Please design the hinge pin for the knuckles of a child's prosthetic hand; one size should serve all four fingers.

Each finger's nylon root is a fork with a central slot of 6.4 mm, and a 2.0 mm hole is reamed through both sides. The narrowest root is 12.2 mm across. In the slot, centred, sits a bronze sleeve, 6.1 mm long with a 2.1 mm bore, which belongs to the palm. The finger swings 80° about it, thousands of times a week. The pin should stay fixed in the finger, so that only the bronze wears, and a clinic must be able to punch it out.

The worst load is a 50 N shove on an outstretched fingertip. The hinge's stop is only 5.8 mm from the pin, so the pin sees about 640 N. Rain and soap get in. 800 a year.

To turn in the bronze and stand still in the nylon, the pin is smooth for most of its length and knurled at one end. The smooth part is 1.97 mm, free in the 2.1 mm sleeve and a close slide in the 2.0 mm holes. The last 2.3 mm are knurled to 2.08 mm and bite into one side of the fork only, so the pin goes in easily until the final push. The other end is chamfered to lead it through.

At 12 mm it lies just under the surface of the narrowest finger and uses nearly all the bearing length there, 2.8 mm a side. Shear is 320 N on 3.05 mm², or 105 MPa, no trouble for stainless steel. Bending is. The pin bows away from the middle of the sleeve, whose ends then press on it 1.55 mm from the middle of each bearing in the nylon: 320 × 1.55 = 496 N mm on a section modulus of 0.75 mm³, or 660 MPa. Ordinary 303 bar yields at some 250 to 400 MPa, so the worst shove would leave a pin of it bent and the hinge stiff. The nylon sees 320 / (1.97 × 2.8) = 58 MPa, which will stretch the holes if it happens often. A thicker pin would need a larger sleeve.

So it is turned from bar of 17-4PH stainless steel in the annealed state, and then aged for an hour at 480 °C (H900). That yields at about 1170 MPa, 1.8 times the stress of the worst shove. 303 would machine more freely, but it fails that shove. Ageing shrinks the diameter by only some 0.001 mm, so the pin is turned to its final sizes.

The model, in OpenSCAD:

```openscad
// Knuckle pin, of 17-4PH stainless steel, aged to H900 after turning.

$fn = 96;

HINGE_PIN_D = 1.97;
KNUCKLE_PIN = 12;
KNURL_D = 2.08;
KNURL = 2.3;
LEAD = 0.3;  // length of the chamfer on the end that goes in first

// A solid of revolution about Z, from [radius, z] corners.
module turned(profile) {
    rotate_extrude()
        polygon(profile);
}

length = KNUCKLE_PIN;

r = HINGE_PIN_D / 2;
knurl = KNURL_D / 2;
start = length - KNURL;

turned([[0, 0], [r - 0.2, 0], [r, LEAD], [r, start], [knurl, start + 0.2], [knurl, length], [0, length]]);
```
